- Closes a vacuum's tank, carries its removable power head above and its filter below.
- Datum: tank axis and rim; heights upward.
- Tank: rim 180 mm in outside radius, 2 mm thick. At each side a springy tongue, 44 mm wide, has a barb 21 mm below the rim, its tip at radius 209.5, undercut by 22°.
- Head: 224 mm across down to −25, then an intake 148 mm across down to −60. It leaves by rocking back 9° on its outlet, a pipe 58 mm across that runs out to the rear, its axis at 36. Its handle's foot, 72 mm wide, reaches 169 mm ahead, underside at 62. Two toes stand 157 mm behind the axis, 35 to 44 mm to each side, tops at 53. A sprung catch, 40 mm wide, reaches 156 mm ahead, top at 56.3.
- Below: cage with four inward barbs, 18 mm wide, 30 mm fore and aft of the axis at each side, tips at radius 64.5, undersides at −85.5; cartridge 165 mm across, 137 bore; float 70 mm across, which must shut the air.
- Loads: 1,600 N of suction; lifting, 150 N at the catch and 80 N at the toes.
- 150,000 a year.

Everything meets here, so the lid is one PP moulding with 2.5 mm walls, stiffened only where load runs. Suction pushes the well down, and 14 ribs under the dome and the rear notch carry that out to the rim, which enters a groove with a foam seal.

The well follows the head in two steps: about 226 mm across at −27.8, where a second seal lies, and about 155 mm at −68. Its sides flare to let the head rock.

A ledge 4 mm thick and 50 mm wide takes the catch. Two rear horns carry lips over the toes.

Each side grip has a bar with a ridge that the tongue's barb hooks over by 2.3 mm.

Below, a slotted collar takes the cage's barbs, a bead sinks into the cartridge's end, and the float closes a 48 mm seat, centred by four ribs.

The mould fills from the middle through six spokes across that seat; the sprue is then drilled out.

The part in CadQuery (millimetres):

```python
"""Lid."""

import math
import cadquery as cq

WALL = 2.5
TANK_H = 332
SHELF_Z = 283  # the tank's widest line, where the tongues stand; this and TANK_H are heights from the tank's base
TONGUE_X = 203.7
TONGUE_T = 2.6
BARB_H = 28
BARB = 3.2
BARB_HOOK = 22
BARB_PLAY = 0.8
LID_SIDE = [(0, -100), (179, -100), (178, 11), (162.5, 100), (0, 100)]
LID_LOW = [(0, -110), (190, -110), (190, -4), (164, 36, 60), (133, 54, 6), (124, 54), (117, 42), (0, 42)]
CROWN_Z, CROWN_FALL, CROWN_TILT = 81, 9, 6.5  # the raised front is a flat cone that leans back
CROWN_END = cq.Plane((155, -55, 62), normal=(0.37, 0.74, 0.56))
LID_RIM = [(170, -13), (185.7, -13), (185.3, 5.3, 2.5), (170, 5.9)]
WELL_FLOOR = -27.8
SEAL_TOP = 3.3
WELL = [(0, 100), (115.3, 100), (113, WELL_FLOOR, 5), (80, WELL_FLOOR), (77.3, -68, 2), (0, -68)]
GROOVE = [(177.4, SEAL_TOP), (182.3, SEAL_TOP), (182.6, -13), (182.6, -101), (150, -101), (150, -8), (176.6, -8), (177.3, -5)]  # its inner lip leads the rim in
COLLAR = [(62.4, -69), (65.5, -69), (65.3, -86.5), (64.2, -90), (62.7, -90)]
SNAP_Y, SNAP_W, SNAP_Z = 30, 18, -85.5  # four barbs of the cage in slots of the collar
SEAT_R, SEAT_Z, SPRUE_HOLE = 24, -75, 8  # the float's seat
GUIDES, GUIDE_Z, GUIDE_PLAY = (24, 44, 105, 145), 8, 0.5  # bearings of the ribs in the well
DOME_RIBS, NOTCH_RIBS, NOTCH_RIB_Z = (8, 60, 90, 120, 145), (166, 175), -26  # bearings of the ribs under the dome and the rear notch
POCKET_W, POCKET_DEPTH, POCKETS = 41, 5, (-41.5, 41.5)
PANEL = [(-68, -190), (68, -190), (40, -135), (-40, -135)]
TROUGHS = [(164, 76, 34, 21), (151, 124, 18, 34)]  # radius, first bearing, arc, floor
HORN, HORN_Z = [(20, 90), (78, 98), (88, 120), (87, 165), (20, 190)], 61
HORN_BEVEL = [(0, 45), (112, 45), (150, 62), (150, 70), (0, 70)]
REAR_NOTCH_W, REAR_NOTCH_Z, HORN_STEP_Z = 94, 6.5, 57
LIP_X, LIP_Y, TOE_Y, TOE_Z, TOE_SLOPE, TOE_PLAY = 35, 162, 157, 53, 15, 0.6  # the head's two toes lie under the lips of the horns
TILT = 9
NOTCH_W, NOTCH_Z = 74, 61
LEDGE_Y = -150.5
LEDGE_Z = 57
CATCH_POCKET = [(-23, -157), (23, -157), (27, -100), (-27, -100)]
GRIP = [(160, -78), (185, -49, 20), (217, -48, 8), (226, 0, 120), (217, 48, 8), (185, 49, 20), (160, 78)]
GRIP_LOW, BAR_X, BAR_Z = -31, 207, SHELF_Z + BARB_H - TANK_H
FLOAT_D = 70
FILTER_TOP = -68 - WALL
BEAD_R, BEAD = 73.5, 2.8
HEAD_R = 112
HEAD_FLOOR = -25
CROWN_AT = cq.Location((0, 0, CROWN_Z), (1, 0, 0), -CROWN_TILT)


def inset(points, by, open_end=False):
    """The outline moved in; an edge on the axis stays, and with open_end the closing edge too."""
    edges = [(cq.Vector(*a[:2]), cq.Vector(*b[:2])) for a, b in zip(points, points[1:] + points[:1])]
    way = math.copysign(1, sum(a.cross(b).z for a, b in edges))
    normals = [cq.Vector(0, 0, way).cross(b - a).normalized() for a, b in edges]
    moves = [0 if a.x == b.x == 0 else by for a, b in edges]
    moves[-1] *= not open_end
    out = []
    for k, (u, v, *radius) in enumerate(points):
        m, n, s, t = normals[k - 1], normals[k], moves[k - 1], moves[k]
        turn = m.cross(n).z
        radius = [r - math.copysign(1, turn * way) * by for r in radius]
        out.append((u + (s * n.y - t * m.y) / turn, v + (t * m.x - s * n.x) / turn, *radius))
    return out


def sketch(points, w=0, open_end=False):
    points = inset(points, w, open_end)
    outline = cq.Sketch().face(cq.Wire.makePolygon([cq.Vector(*p[:2]) for p in points], close=True))
    for u, v, radius in (p for p in points if len(p) == 3 and p[2] > 0.2):
        outline = outline.vertices(cq.selectors.NearestToPointSelector((u, v, 0))).fillet(radius).reset()
    return outline


def rect(u0, u1, v0, v1, *radius):
    return [(u0, v0, *radius), (u1, v0, *radius), (u1, v1, *radius), (u0, v1, *radius)]


def slope(degrees):
    return math.tan(math.radians(degrees))


def turned(points, w=0, open_end=False):
    """Feature: an outline (radius, z), moved in by w and revolved; its seam lies at the rear."""
    return cq.Workplane("YZ").placeSketch(sketch(points, w, open_end)).revolve(360, (0, 0), (0, 1))


def prism(points, z0, z1, draft=0, w=0, on="XY"):
    """Feature: an outline, moved in by w and extruded; it narrows by the draft on its way to z1."""
    if draft < 0:  # drawn at the wide end, so that the corners stay sharp
        w, z0, z1, draft = w + abs(z1 - z0) * slope(draft), z1, z0, -draft
    return cq.Workplane(on).workplane(offset=z0).placeSketch(sketch(points, w)).extrude(z1 - z0, taper=draft)


def peg(d, z0, z1, draft=0.6):
    """Feature: a round boss or hole, d across at z0."""
    return turned([(0, z0), (d / 2, z0), (d / 2 - abs(z1 - z0) * slope(draft), z1), (0, z1)])


def around(*bearings, r=0):
    return [cq.Location((0, 0, 0), (0, 0, 1), a - 90) * cq.Location((r, 0, 0)) for a in bearings]


def both(bearings):
    return [side * a for a in bearings for side in (1, -1)]


def placed(part, places):
    """Copies of a part, one at each place."""
    return cq.Workplane().newObject([part.val().moved(at) for at in places]).combine()


def trough(r, start, arc, floor, w):
    """Feature: a slot along an arc, which widens upwards and has round ends."""
    height = 40
    low = 9 + w
    high = low + height * slope(6)
    middle = (
        cq.Workplane("XZ")
        .polyline([(r - low, 0), (r + low, 0), (r + high, height), (r - high, height)])
        .close()
        .revolve(arc, (0, 0), (0, 1))
    )
    end = (
        cq.Workplane("XZ")
        .polyline([(0, 0), (low, 0), (high, height), (0, height)])
        .close()
        .revolve(180, (0, 0), (0, 1))
    )
    return (
        middle.union(end.rotate((0, 0, 0), (0, 0, 1), 180).translate((r, 0, 0)))
        .union(end.translate((r, 0, 0)).rotate((0, 0, 0), (0, 0, 1), arc))
        .rotate((0, 0, 0), (0, 0, 1), start)
        .translate((0, 0, floor - w))
    )


def catch_pocket(w):
    return prism(CATCH_POCKET, 39 - w, 70, -1, -w, cq.Plane.XY().rotated((-1, 0, 0)))


def lid_body(w):
    crown = placed(turned([(0, 0), (230, -230 * slope(CROWN_FALL)), (230, -150), (0, -150)], w), [CROWN_AT])
    end = cq.Workplane(CROWN_END).workplane(offset=-w).rect(1200, 1200).extrude(600)
    front = crown.cut(end).cut(end.mirror("YZ"))

    panel = prism(PANEL, 12 - w, 100, -8, -w).cut(turned([(0, 0), (171.8, 0), (165.4, 110), (0, 110)], w))

    horn = (
        prism(HORN, 0, HORN_Z - w, 5, w - 1)
        .cut(turned(HORN_BEVEL, -w))
        .cut(prism(rect(0, 57, 138, LIP_Y - 3.5), HORN_STEP_Z - w, 70, -2, -w))
    )

    body = (
        turned(LID_LOW, w)
        .union(front)
        .union(horn)
        .union(horn.mirror("YZ"))
        .intersect(turned(LID_SIDE, w))
        .cut(panel)
    )
    for at, floor, reach in (
        (cq.Location(), cq.Plane((172, 0, 45), (0, 1, 0), (1, 0, slope(10))), 21),  # bevelled pockets in the side and the top
        (CROWN_AT, cq.Plane((150, 0, -150 * slope(CROWN_FALL)), (0, -1, 0), (slope(CROWN_FALL), 0, 1)), 12),
    ):
        pocket = prism(rect(-POCKET_W / 2, POCKET_W / 2, -reach, 45, 3), -POCKET_DEPTH - w, 6, -45, -0.4 * w, floor)
        body = body.cut(placed(pocket, [at * turn for turn in around(*POCKETS)]))
    for r, first, arc, floor in TROUGHS:  # rests for tools
        for start in (first - 90, 270 - first - arc):
            body = body.cut(trough(r, start, arc, floor, w))
    return (
        body.cut(turned(WELL, -w))
        .cut(peg(2 * (106 + w), 5, HORN_Z + 1, -TILT).translate((0, 7, 0)))  # room for the head to rock back
        .cut(prism(rect(-NOTCH_W / 2, NOTCH_W / 2, -200, -100), NOTCH_Z - w, 100, -2, -w))
        .cut(catch_pocket(w))
        .cut(prism(rect(-REAR_NOTCH_W / 2, REAR_NOTCH_W / 2, 90, 200), REAR_NOTCH_Z - w, 100, -1, -w))
    )


def grip_body(w):
    height = 8 - GRIP_LOW
    top = sketch(GRIP, w + height * slope(1)).moved(cq.Location((0, 0, height)))
    return (
        cq.Workplane("XY", origin=(0, 0, GRIP_LOW))
        .placeSketch(sketch(GRIP, w), top)
        .loft(ruled=True)
        .intersect(turned([(0, GRIP_LOW), (0, 4), (183, 4), (232, -6), (232, GRIP_LOW)], w, True))
        .cut(prism(rect(160, BAR_X, -31, 31, 2), GRIP_LOW, 10, -1, -w))
        .cut(prism(rect(198, 240, -29, 29), BAR_Z - BARB_PLAY - 0.2 - w, 14, -3, -w))
    )


UNDER_SKIRT = [(0, 10), (184, 10), (184, -13), (185.7, -13), (186.2, GRIP_LOW), (0, GRIP_LOW)]


def bead(z, way):
    """Feature: a ridge that sinks into one of the cartridge's end rings."""
    return turned([(BEAD_R - 1.3, z - way), (BEAD_R + 1.3, z - way), (BEAD_R + 0.6, z + way * BEAD), (BEAD_R - 0.6, z + way * BEAD)])


def bar_lead_in():
    return prism([(BAR_X - 0.5, GRIP_LOW), (BAR_X + 1.5, GRIP_LOW), (BAR_X - 0.5, GRIP_LOW + 5)], -27, 27, on="XZ")


def over_toe(y):
    """A point (y, height) on the underside of the horns' lips."""
    return y, TOE_Z + TOE_PLAY + (y - TOE_Y) * slope(TOE_SLOPE)


def snap_slots(z0, z1, play=0):
    return (
        cq.Workplane("XY", origin=(0, 0, z0))
        .rarray(110, 2 * SNAP_Y, 2, 2)
        .rect(40, SNAP_W + 2 * play)
        .extrude(z1 - z0)
    )


# centre the head
guides = placed(prism(rect(100, 120, -1.2, 1.2), WELL_FLOOR - 1, GUIDE_Z + 6, 0.55), around(*both(GUIDES))).intersect(
    turned([(HEAD_R - 2.1 + GUIDE_PLAY, WELL_FLOOR - 0.2), (HEAD_R - 0.9 + GUIDE_PLAY, GUIDE_Z), (114.4, GUIDE_Z + 5), (114, -24)])
)

# carry the suction's load from the well out to the rim
ribs = (
    placed(prism(rect(112, 178, -0.5, 0.5), 0, CROWN_Z, -0.55), around(*both(DOME_RIBS)))
    .union(placed(prism(rect(112, 178, -0.7, 0.7), NOTCH_RIB_Z, REAR_NOTCH_Z, -0.55), around(*both(NOTCH_RIBS))))
    .intersect(turned([(0, NOTCH_RIB_Z), (117, NOTCH_RIB_Z), (176.5, -6), (176.5, CROWN_Z), (0, CROWN_Z)]))
    .intersect(lid_body(WALL / 2))
)

lip = prism(
    [over_toe(153), over_toe(LIP_Y), (LIP_Y, HORN_Z), (LIP_Y - 3.5, HORN_Z), (LIP_Y - 3.5, HORN_STEP_Z), (153, HORN_STEP_Z)],
    LIP_X,
    REAR_NOTCH_W / 2 + 2,
    on="YZ",
)

collar = turned(COLLAR).cut(snap_slots(SNAP_Z - 0.1, SNAP_Z + 5, 0.4))

x, z = TONGUE_X + TONGUE_T + BARB, BAR_Z - BARB_PLAY  # the ridge that the barb hooks over
ridge = [(BAR_X + 0.2, z - 1), (x + 0.5, z - 1), (x + 0.5, z - 0.2), (BAR_X + 0.2, z + (x - BAR_X - 0.2) * slope(BARB_HOOK))]
grip = (
    grip_body(0)
    .cut(grip_body(WALL))
    .cut(turned(UNDER_SKIRT))
    .union(prism(ridge, -27, 27, on="XZ"))
    .cut(bar_lead_in())
)

lid = (
    lid_body(0)
    .union(turned(LID_RIM))
    .cut(lid_body(WALL))
    .cut(turned(GROOVE))
    .cut(turned([(0, -101), (160, -101), (160, -72), (0, -72)]))
    .union(placed(grip, around(90, 270)))
    .union(prism(rect(-25, 25, -158.5, LEDGE_Y), LEDGE_Z, NOTCH_Z))  # ledge for the blower's catch
    .union(lip)
    .union(lip.mirror("YZ"))
    .union(guides)
    .union(collar)
    .union(ribs)
    .union(placed(peg(4.4, TROUGHS[0][3] - 1, 33, 1), around(90, 270, r=168)))  # clips in the tool rests
)
for r in (89.5, 96.1):  # the seat seal lies between these stops, and the head's weight squeezes it
    lid = lid.union(turned([(r - 1.1, WELL_FLOOR - 1), (r + 1.1, WELL_FLOOR - 1), (r + 0.9, HEAD_FLOOR), (r - 0.9, HEAD_FLOOR)]))

# the lid is filled from its middle through these spokes
spokes = placed(prism(rect(0, SEAT_R + 1, -1.7, 1.7), -68, SEAT_Z + 2, 1), around(*range(30, 390, 60)))
# these ribs centre the float on its seat
float_rib = [(FLOAT_D / 2 + 0.2, -70), (FLOAT_D / 2 + 0.5, -84), (FLOAT_D / 2 + 4, -89), (42, -89), (45, -70)]
float_ribs = placed(prism(float_rib, -0.9, 0.9, on="XZ"), around(*range(0, 360, 90)))
lid = (
    lid.union(bead(FILTER_TOP, -1))
    .union(peg(2 * (SEAT_R + WALL), -69, SEAT_Z, 2))
    .cut(peg(2 * SEAT_R, SEAT_Z, -67, -1))
    .union(spokes)
    .union(float_ribs)
    .union(peg(SPRUE_HOLE + 4, -68, SEAT_Z + 2, 1))
    .cut(peg(SPRUE_HOLE, -68, SEAT_Z, 0))
)

result = lid
```
